Three planet gears share the load in the last stage of a hip drive that gives 42 N·m at peak, and 78 N·m for a moment before its overload ring slips. The sun has 18 teeth and the fixed ring 72, both of module 0.7 with a 20° pressure angle. Each planet turns on a hardened, ground 8 mm pin, 15.75 mm from the drive's axis, between shims that stand 8.1 mm apart. Grease is the only lubricant, and the torque reverses with every step. With six in each exoskeleton, 1,200 are needed a year.

Between a ring of 72 and a sun of 18 there is room for (72 − 18)/2 = 27 teeth. At peak the sun carries 42/5 = 8.4 N·m, so each planet takes 8,400/(3 × 6.3) = 444 N on a tooth. With 8 mm of face the root stress is about 444/(8 × 0.7 × 0.35) = 230 MPa, and about 420 MPa when the overload ring slips. Each tooth is bent both ways, which calls for hobbed and case-hardened 16MnCr5.

The bearing decides the bore. A ball bearing of 8 × 16 mm would leave 0.6 mm of metal under the tooth roots. An 8 × 11 × 8 needle cage needs a bore of only 11.01 mm and leaves 3 mm. The needles run directly on the gear, so the bore is ground after hardening. One end has a small lead-in for the cage, and 0.05 mm of tooth thinning gives backlash.

CAD program (build123d, mm):

```python
"""Second planet."""

import math
from build123d import *

MODULE = 0.7
PLANET_TEETH = 27
BACKLASH = 0.05
SECOND_W = (22.25, 30.25)


def polar(radius, angle):
    return radius * math.cos(math.radians(angle)), radius * math.sin(math.radians(angle))


def rod(d, low, high, at=((0, 0),), plane=Plane.XY, mode=Mode.ADD):
    """Cylinders from low to high over the plane, in the part that is being built."""
    add([Solid.make_cylinder(d / 2, high - low, Plane(plane.from_local_coords((x, y, low)), plane.x_dir, plane.z_dir)) for x, y in at], mode=mode)


def hole(d, low, high, at=((0, 0),), plane=Plane.XY):
    rod(d, low, high, at, plane, Mode.SUBTRACT)


def funnel(d_low, d_high, low, high, at=((0, 0),), plane=Plane.XY):
    """Countersinks, lead-ins and drill points."""
    add([Solid.make_cone(d_low / 2, d_high / 2, high - low, Plane(plane.from_local_coords((x, y, low)), plane.x_dir, plane.z_dir)) for x, y in at], mode=Mode.SUBTRACT)


def flank(teeth, radius, thin):
    """Half the angle that an involute tooth of 20 degrees covers at this radius."""
    pitch = MODULE * teeth / 2
    base = pitch * math.cos(math.radians(20))
    involute = lambda r: math.tan(math.acos(base / max(r, base))) - math.acos(base / max(r, base))
    return math.degrees(math.pi / 2 / teeth - thin / 2 / pitch + involute(pitch) - involute(radius))


def tooth_corners(teeth, root, tip, thin):
    """For each tooth, the points up its one flank and down the other; a tooth lies on x."""
    start = max(root, MODULE * teeth / 2 * math.cos(math.radians(20)))
    radii = [root] * (start > root + 0.05) + [start, (start + tip) / 2, tip]
    return [[[polar(r, 360 * k / teeth + way * flank(teeth, r, thin)) for r in radii[::-way]] for way in (-1, 1)] for k in range(teeth)]


def gear_outline(teeth, root, tip, thin, plane):
    flanks = [side for tooth in tooth_corners(teeth, root, tip, thin) for side in tooth]
    edges = []
    for k, (side, following) in enumerate(zip(flanks, [*flanks[1:], flanks[0]])):
        arc, line = (side[-3:], side[:-2]) if k % 2 == 0 else (side[:3], side[2:])
        middle = (Vector(*side[-1]) + Vector(*following[0])).normalized() * math.hypot(*side[-1])
        edges += [Edge.make_three_point_arc(*arc), Edge.make_three_point_arc(side[-1], middle, following[0])] + ([Edge.make_line(*line)] if len(line) == 2 else [])
    return plane * Face(Wire(edges))


def spur(teeth, plane=Plane.XY):
    return gear_outline(teeth, MODULE * (teeth / 2 - 1.25), MODULE * (teeth / 2 + 1), BACKLASH, plane)


SECOND_PLANET = (SECOND_W[1] - SECOND_W[0], 11.01)  # 11 G6, for a K8x11x8 needle cage on a pin of 8 h5


def planet_gear(wide, bore):
    with BuildPart() as gear:
        extrude(spur(PLANET_TEETH), wide, dir=(0, 0, 1))
        hole(bore, 0, wide)
        funnel(bore, bore + 0.6, wide - 0.3, wide)
    return gear.part


result = planet_gear(*SECOND_PLANET)
```
